Each wheel of a 40 kg camera car is driven and carried by a short axle. Distances run outward from the centre of its drive joint. At the joint, a 16 mm ball on the drive shaft must sit inside the axle and swivel on a 3 mm cross pin 22 mm long, which the axle holds. Two bearings of 12 mm bore lie at 11 to 17 mm and 31 to 37 mm, with a loose spacer sleeve between their inner rings. A hexagonal wheel driver with a 12 mm bore follows from 37 to 53 mm and is turned by a 4 mm cross pin at 41 mm. The rim, 4 mm thick with a 10.5 mm hole, is clamped against it by a washer and an M10 nut, 13.4 mm high together. Loads: 8 N m of drive, 300 N upward at 42 mm, and 100 N sideways at the tyre, 82 mm below the axis. We make 400 a year.

The joint, bearing seats and wheel thread must share one axis, so I turn them as one piece of 42CrMo4.

The inner end is a bell 22 mm across with a 16.1 mm bore for the ball, which leaves almost 3 mm of wall. The 3 mm pin is pressed through both walls; under 8 N m it pushes on each with about 420 N. The bell's outside is a ball too, so a flexible cover can seat on it.

A 15.2 mm shoulder at 11 mm stops the first bearing and touches only its inner ring. From there the shaft is 12 mm thick to 51.5 mm. It ends 1.5 mm inside the wheel driver, so that the nut clamps the driver and not the axle's own step.

The cross hole at 41 mm weakens the shaft. The side load bends it there with 100 x 0.082 = 8.2 N m, about 110 MPa when the hole lies the wrong way. The M10 end runs on to 74 mm, past the nut.

The part in CadQuery (millimetres):

```python
"""Stub axle."""

import cadquery as cq

PRESS = -0.02
SLIP = 0.03
JOINT_PIN = (3, 22)
BELL = 11  # radius of the bell's outside, a ball on which the flexible cover seats
STUB_BORE = [(9.3, -4.6), (8.05, -3), (8.05, 5), (4.5, 8.2), (0, 8.2)]
HEX_PIN = (4, 20, 41)

outside = (
    cq.Workplane("XZ")
    .moveTo(10, -4.6)
    .radiusArc((BELL, 0), -BELL)
    .radiusArc((10.2, 4.1), -BELL)
    .lineTo(10.2, 9.5)
    .lineTo(9.7, 10)
    .lineTo(7.6, 10)
    .lineTo(7.6, 11)
    .lineTo(6, 11)
    .lineTo(6, 51.5)
    .lineTo(5, 52.5)
    .lineTo(5, 73)
    .lineTo(4, 74)
    .lineTo(0, 74)
)
part = (
    outside.polyline(STUB_BORE[::-1], includeCurrent=True)
    .close()
    .revolve(360, (0, 0, 0), (0, 1, 0))
)

joint_hole = cq.Workplane("XZ").circle((JOINT_PIN[0] + PRESS) / 2).extrude(BELL + 1, both=True)
hex_hole = (
    cq.Workplane("YZ", origin=(0, 0, HEX_PIN[2]))
    .circle((HEX_PIN[0] + SLIP) / 2)
    .extrude(7, both=True)
)

result = part.cut(joint_hole).cut(hex_hole)
```
